Two PVC fittings at the foot of an underwater logger housing need joining for good: an end cap below and half a union above. Each has a cement socket 48.4 mm in diameter and 28 mm deep, and their faces must end up 12 mm apart. A clamp's toe lies in that gap, with an inner radius of 24.5 mm, so nothing may stand out there.

When the housing is opened, this lower end is drawn down by hand over the logger, a rigid cylinder of 39.8 mm diameter and 100 mm length. It must pass freely every time. The joint sees 1.5 bar from outside, in sea water. Ten a year are needed.

Schedule 40 pipe of 1½ inch is 48.3 mm outside, which suits the sockets and stays inside the clamp's toe. The length is 28 + 12 + 28 = 68 mm, so both sockets are filled to the bottom.

The catch is the bore. The standard lets it be as small as 39.7 mm, and the logger is 39.8. I bore every piece through to 40.9 mm, which gives 1.1 mm of clearance whatever pipe is delivered.

That leaves a wall of 3.7 mm. At 1.5 bar the stress is 0.15 × 48.3 / (2 × 3.7) = 1 MPa, far below what PVC bears.

Both outer ends have a 1 mm chamfer, so the pipe enters the sockets without scraping off the cement. The inner edges are broken by 0.4 mm so the logger doesn't catch.

The model, in CadQuery:

```python
"""Neck pipe."""

import cadquery as cq

NECK_D = 48.3  # 1-1/2 inch
NECK_BORE = 40.9
LEAD_IN = 1
BREAK = 0.4
SOCKET_L = 28
CAP_Z = 288
CAP_H = 33
CAP_FLOOR = CAP_H - SOCKET_L
BODY_Z = 333
NECK_Z = CAP_Z + CAP_FLOOR
NECK_L = BODY_Z + SOCKET_L - NECK_Z

neck = (
    cq.Workplane("XY")
    .circle(NECK_D / 2)
    .extrude(NECK_L)
    .edges("%CIRCLE")
    .chamfer(LEAD_IN)
    .faces(">Z")
    .workplane()
    .hole(NECK_BORE)
    .edges("%CIRCLE")
    .edges(cq.selectors.RadiusNthSelector(0))
    .chamfer(BREAK)
)

result = neck
```
